Design the wheel that returns a toothed belt at the idle end of a linear drive. Positions are along the axis from the bearing's middle.

- Belt: steel-cord, 32 mm wide, 10 mm pitch, running teeth inward at 100 mm diameter, centred on the bearing.
- The belt strands are several metres long in all and must not wander off.
- Bearing: 47 mm outside, 20 mm wide, supplied on its stud. The stud has a 38 mm shoulder on one side, ending 0.1 mm before the bearing.
- Each strand pulls with up to 1.75 kN, so the wheel carries 3.5 kN.
- Belt speed up to 1.45 m/s, with frequent reversals.
- Damp air, no lubrication of the wheel.
- The bearing must be replaceable.
- 100 wheels a year.

Acetal suits this wheel: it doesn't rust, runs quietly under the belt's teeth and turns easily from bar. The load on the bearing seat is 3,500 / (47 × 20) = 3.7 MPa, which is low for it.

The track is 34 mm wide, 1 mm more than the belt on each side. Flanges 3 mm thick and 3.5 mm high keep the belt on. A smooth track is enough, since the wheel transmits no torque.

The seat is turned 0.08 mm under the bearing's 47 mm for a press fit. The bearing goes in against a shoulder on one side, and a groove of 49.5 mm on the other takes a retaining ring, so plastic creep can't let the wheel walk off. Beyond the shoulder the bore is 41 mm, which clears the stud by 1.5 mm all round.

Track, seat and groove are cut in one chucking, so they run true to each other.

The part in CadQuery (millimetres):

```python
"""Idler wheel."""

import cadquery as cq


def about(middle, half):
    return (middle - half, middle + half)


def extent(span):
    return span[1] - span[0]


PULLEY_R = 50
BELT_W = 32
PULLEY_FLANGE = 3.5
WHEEL_PRESS = 0.08
STUD_BEARING_D = 47
STUD_BEARING_W = 20
RING_GROOVE_D = 49.5
RING_GROOVE = (STUD_BEARING_W / 2, STUD_BEARING_W / 2 + 1.85)


def wheel_profile():
    """About the middle of its bearing, over which it is pressed from the stud's side as far as the shoulder."""
    r, half = PULLEY_R + PULLEY_FLANGE, BELT_W / 2 + 4
    seat, shoulder, (low, high) = (STUD_BEARING_D - WHEEL_PRESS) / 2, -STUD_BEARING_W / 2, about(0, half)
    return [(seat, high - 0.5), (seat + 0.5, high), (r - 1, high), (r, high - 1), (r, low + 1), (r - 1, low), (21, low), (20.5, low + 0.5), (20.5, shoulder), (seat, shoulder)]


IDLER_TRACK = about(0, BELT_W / 2 + 1)

disc = cq.Workplane("XZ").polyline(wheel_profile()).close().revolve(360, (0, 0, 0), (0, 1, 0))

ring_groove = (
    cq.Workplane("XY")
    .workplane(offset=RING_GROOVE[0])
    .circle(RING_GROOVE_D / 2)
    .extrude(extent(RING_GROOVE))
)

# flanges keep the long belts on
track = (
    cq.Workplane("XY")
    .workplane(offset=IDLER_TRACK[0])
    .circle(3 * PULLEY_R / 2)
    .circle(PULLEY_R)
    .extrude(extent(IDLER_TRACK))
)

result = disc.cut(ring_groove).cut(track)
```
